- Job: close the front of a drone's fuselage and pass the pressure of the oncoming air to its air-speed sensor.
- Datum: the front edge of the fuselage shell, on its axis. The opening there is round, 50 mm across outside and 45.2 mm inside; the shell is 1.5 mm thick.
- The outside must carry the fuselage's line on from that edge to a blunt tip 10 mm ahead.
- A soft hose of 5 mm bore comes from behind, on the axis, and must hold without a clip. There is free room for 30 mm behind the edge. Further back the hose runs down to a water trap with a drain, which catches the rain that gets in.
- Rain, dust, and knocks in handling and landing.
- 40 a year.

Everything here is round about one axis, and the tip takes the knocks, so I turn it from 6061 bar and paint it. The back is turned first, then the dome.

The dome starts at 49.7 mm, flush with the shell, and narrows to 5 mm at the tip. A 2.5 mm hole runs the whole 23.9 mm length. A 44.6 mm spigot reaches 3 mm into the shell and centres the piece, with 0.3 mm of room all round for glue.

The hose stem begins at 4.4 mm, so the hose starts easily, and widens to 5.4 mm, which stretches the 5 mm hose and grips it. At its thin end the stem still has almost 1 mm of wall round the hole. It ends 14 mm behind the shell's edge, well within the room.

The model, in CadQuery:

```python
"""Pitot nose."""

import math
import cadquery as cq

SHELL = 1.5
GLUE = 0.12
HULL = [(0, 0), (10, 25), (60, 60), (120, 83), (200, 102), (300, 117), (420, 127), (560, 133), (720, 136), (900, 136), (1050, 132),
        (1220, 122), (1400, 106), (1580, 85), (1720, 66), (1830, 53), (1950, 44), (2080, 39), (2210, 36)]  # station, half width
NOSE_Y = HULL[1][0]
POD = (10, 420, 1200, 1750)  # the round nose fills out to the pod between the first two stations, and is round again at the last
BACK, BELLY, SQUARENESS, LEAN = -0.14, 0.27, 0.6, 0.035  # the pod's height and depth over its half width, its fullness and draft


def turned(outline):
    return cq.Workplane("XZ").polyline([(d / 2, z) for d, z in outline]).close().revolve(360, (0, 0, 0), (0, 1, 0))


def hull_bends():
    """Second derivatives of the batten through the squares of the half widths."""
    ys, values = [y for y, _ in HULL], [w * w for _, w in HULL]
    factors, bends = [0], [0]
    for i in range(1, len(ys) - 1):
        before, after = ys[i] - ys[i - 1], ys[i + 1] - ys[i]
        pivot = 2 * (before + after) - before * factors[-1]
        factors.append(after / pivot)
        bends.append((6 * ((values[i + 1] - values[i]) / after - (values[i] - values[i - 1]) / before) - before * bends[-1]) / pivot)
    bends.append(0)
    for i in range(len(ys) - 2, 0, -1):
        bends[i] -= factors[i] * bends[i + 1]
    return bends


def half_width(y):
    k = min(max(sum(s <= y for s, _ in HULL) - 1, 0), len(HULL) - 2)
    (y0, w0), (y1, w1), bends = HULL[k], HULL[k + 1], hull_bends()
    t = (y - y0) / (y1 - y0)
    return math.sqrt((1 - t) * w0 ** 2 + t * w1 ** 2 + (((1 - t) ** 3 - (1 - t)) * bends[k] + (t ** 3 - t) * bends[k + 1]) * (y1 - y0) ** 2 / 6)


def hull_point(y, turn, side, depth=0):
    """On the upper (1) or lower (-1) shell at station y; turn runs from the left seam (0) to the right one (pi)."""
    def surface(y, turn):
        rise, fall = (min(max((y - a) / (b - a), 0), 1) for a, b in (POD[:2], POD[2:]))
        pod = rise * rise * (3 - 2 * rise) * (1 - fall * fall * (3 - 2 * fall))
        w, n, c, s = half_width(y), 2 + SQUARENESS * pod, math.cos(turn), math.sin(turn)
        r = (abs(c) ** n + abs(s) ** n) ** (-1 / n)
        z = w * (1 + pod * (BACK if side > 0 else BELLY)) * r * s
        return cq.Vector((w - LEAN * pod * z) * r * c, y, side * z)
    point = surface(y, turn)
    if not depth:
        return point
    along = surface(y, turn + 1e-4) - surface(y, turn - 1e-4)
    outward = cq.Vector(along.z, 0, -along.x).normalized() * side
    slope = (surface(y + 0.05, turn) - surface(y - 0.05, turn)).dot(outward) * 10
    return point - outward * (depth * math.hypot(1, slope))


PITOT_BARB, PITOT_BORE, PITOT_STEM = 5, 2.5, 14  # for 5 mm hose


def pitot_outline():
    spigot = round(2 * hull_point(NOSE_Y, 0, 1, SHELL).x - 0.6, 1)
    dome = [(round(2 * half_width(y), 2), round(NOSE_Y - y, 2)) for y in (NOSE_Y - GLUE, 8, 6, 4, 2.5, 1.3, 0.5, 0.1)]
    return [(PITOT_BORE, -PITOT_STEM), (PITOT_BARB - 0.6, -PITOT_STEM), (PITOT_BARB + 0.4, 3 - PITOT_STEM), (PITOT_BARB + 0.4, -3), (spigot - 1, -3), (spigot, -2.5), (spigot, GLUE),
            *dome, (PITOT_BORE, dome[-1][1])]


result = turned(pitot_outline())
```
